Two drives cross at a robot's shoulder, and this bracket carries the second on the first. Both shoulders use it, 200 a year; one design for both sides would save a spare.

Datum is where the axes cross; for the left shoulder x points outward, y back, z up. The first drive's output face is at x = −73 and looks outward: 18 mm spigot, six M4 on a 30 mm circle, 5 mm dowel at y = −15. The second drive's output face is at y = 36 and looks back. Its 54 mm spigot fills y = 27 to 35, with its 70 mm body in front, six M3 on a 62 mm circle and a 2.5 mm dowel at x = 26.8, z = −15.5. On the right shoulder, where x outward and y back make z point down, that dowel falls at z = +15.5.

From x = −64 to −44 the bracket turns inside an 82 mm hole in the body cover. A 5 mm cable has to wind round it next to the first drive. Peak torque is 60 N m about either axis.

The request comes down to an L between two faces, with a drum for the cable. I mill it from a 7075 billet.

A round hub of 40 mm diameter and 7 mm length stands against the first drive, and the 5 mm cable winds on it. Next comes a 9 mm wall, then an 8 mm plate at y = 27 to 35 that fills the second drive's spigot length. The M4 and M3 heads are sunk.

The corner of the L would be the soft spot, so a block 9 mm deep fills it up to x = −37, 2 mm short of the drive's body. Beyond the block, the plate is 44 mm wide and 8 thick, and 60 N m of twist gives about 70 MPa.

Inside the cover's hole the farthest edge is 40.4 mm from the axis, so it clears the 41 mm radius by 0.6. Two dowel holes, at z = ±15.5, let the same piece serve left and right.

The model, in FreeCAD:

```python
"""Shoulder bracket."""

import math
import FreeCAD as App
import Part
from FreeCAD import Vector

X, Y, Z = Vector(1, 0, 0), Vector(0, 1, 0), Vector(0, 0, 1)
METRIC = {3: {"clear": 3.4, "sink": 6.2}, 4: {"clear": 4.5, "sink": 7.5}}
SUNK = 0.3  # a head lies this far under the face
LEAD_IN = 0.5  # the chamfer at a bore's mouth
ARM_STACK = {"face": 1, "shoulder": 9, "pin": (2.5, 14)}
SMALL = {"d": 70, "nose": 54, "mount": 3, "mount_circle": 62, "out": 4, "out_circle": 30, "pin": (5, 18), "pilot": 18,
         "stack": ARM_STACK}
ROOT3 = math.sqrt(3)  # a drive's six screws let its cable port be turned in steps of 60 degrees


def plane(origin, x_dir, z_dir):
    return App.Placement(origin, App.Rotation(x_dir, z_dir.cross(x_dir), z_dir, "ZXY"))


SHOULDER_OUTPUT = plane(Vector(-73, 0, 0), Vector(0, -1, 0), X)
LIFT_SEAT = plane(Vector(0, 36, 0), Vector(-ROOT3, 0, 1), Y)
SKETCH_PLANES = {"x": App.Rotation(Y, Z, X, "ZXY"), "y": App.Rotation(X, 90)}
WAYS = {"x": X, "y": Y}


def polar(r, degrees):
    return r * math.cos(math.radians(degrees)), r * math.sin(math.radians(degrees))


def belt(*wheels):
    """The face inside a belt that runs anticlockwise round circles (u, v, r); a negative r is a hollow corner."""
    normals, edges = [], []
    for a, b in zip(wheels, wheels[1:] + wheels[:1]):
        normals.append(math.atan2(b[1] - a[1], b[0] - a[0]) - math.acos(round((a[2] - b[2]) / math.dist(a[:2], b[:2]), 12)))
    on = lambda w, t: Vector(w[0] + w[2] * math.cos(t), w[1] + w[2] * math.sin(t), 0)
    for k, w in enumerate(wheels):
        t0, t1 = normals[k - 1], normals[k]
        turn = (t1 - t0) % math.tau - (math.tau if w[2] < 0 else 0)
        edges.append(Part.Arc(on(w, t0), on(w, t0 + turn / 2), on(w, t1)).toShape())
        edges.append(Part.makeLine(on(w, t1), on(wheels[(k + 1) % len(wheels)], t1)))
    return Part.Face(Part.Wire(edges))


def disc(u, v, r):
    return Part.Face(Part.Wire(Part.makeCircle(r, Vector(u, v, 0))))


def pad(axis, a, b, face):
    """Extrudes a sketch along an axis from a to b; its u and v are the other two axes in the order x, y, z."""
    face.Placement = App.Placement(WAYS[axis] * a, SKETCH_PLANES[axis])
    return face.extrude(WAYS[axis] * (b - a))


def holes(points, way, d, depth):
    return [Part.makeCylinder(d / 2, depth, p, way) for p in points]


def counterbored(points, way, m, depth):
    return holes(points, way, METRIC[m]["clear"], depth) + holes(points, way, METRIC[m]["sink"], m + SUNK)


def bored(at, way, d, depth):
    """A seat, from its mouth."""
    return holes([at], way, d, depth) + [Part.makeCone(d / 2 + LEAD_IN, d / 2, LEAD_IN, at, way)]


def bolt_circle(seat, d, z=0, count=6, first=30):
    return [seat.multVec(Vector(*polar(d / 2, first + k * 360 / count), z)) for k in range(count)]


def mount_pin(size, seat, z):
    return seat.multVec(Vector(-size["mount_circle"] / 2, 0, z))


def output_pin(size, seat, z):
    return seat.multVec(Vector(size["out_circle"] / 2, 0, z))


def drive_mount(size, seat, *other_side):
    """The bore for a drive's nose, its dowel's hole and the six sunk screws. other_side: the seat on the other limb, where both share the piece."""
    t = size["stack"]
    way = seat.Rotation.multVec(Z)
    depth = t["shoulder"] - t["face"]
    return (bored(seat.Base - way * t["shoulder"], way, size["nose"], depth)
            + counterbored(bolt_circle(seat, size["mount_circle"], -t["face"]), -way, size["mount"], depth)
            + holes([mount_pin(size, s, -t["face"]) for s in (seat, *other_side)], -way, t["pin"][0], depth))


def drive_output(size, seat, thickness):
    """The bore for an output flange's pilot, its dowel's hole and the six screws."""
    way = seat.Rotation.multVec(Z)
    return (bored(seat.Base, way, size["pilot"], thickness)
            + counterbored(bolt_circle(seat, size["out_circle"], thickness), -way, size["out"], thickness)
            + holes([output_pin(size, seat, 0)], way, size["pin"][0], thickness))


SHOULDER_HUB = 7  # the arm's cable winds on it

x, y = SHOULDER_OUTPUT.Base.x + SHOULDER_HUB, LIFT_SEAT.Base.y
hub = pad("x", x - SHOULDER_HUB, x, disc(0, 0, 20))
flange = pad("x", x, x + 9, belt((0, 0, 20), (y - 4, -17, 3), (y - 4, 17, 3)))
limb = pad("y", y - ARM_STACK["shoulder"], y - ARM_STACK["face"],
           belt((0, 0, 35), (-46, 40, -20), (x + 4, 19, 1), (x + 4, -19, 1), (-46, -40, -20)))
rib = Part.makeBox(-SMALL["d"] / 2 - 2 - x, 18 - ARM_STACK["shoulder"], 40, Vector(x, y - 18, -20))  # it stiffens the corner
bracket = hub.multiFuse([flange, limb, rib]).removeSplitter()

cuts = drive_output(SMALL, SHOULDER_OUTPUT, SHOULDER_HUB + 9)
cuts += drive_mount(SMALL, LIFT_SEAT, plane(LIFT_SEAT.Base, Vector(-ROOT3, 0, -1), Y))
bracket = bracket.cut(cuts).removeSplitter()

result = bracket
Part.show(result)
```
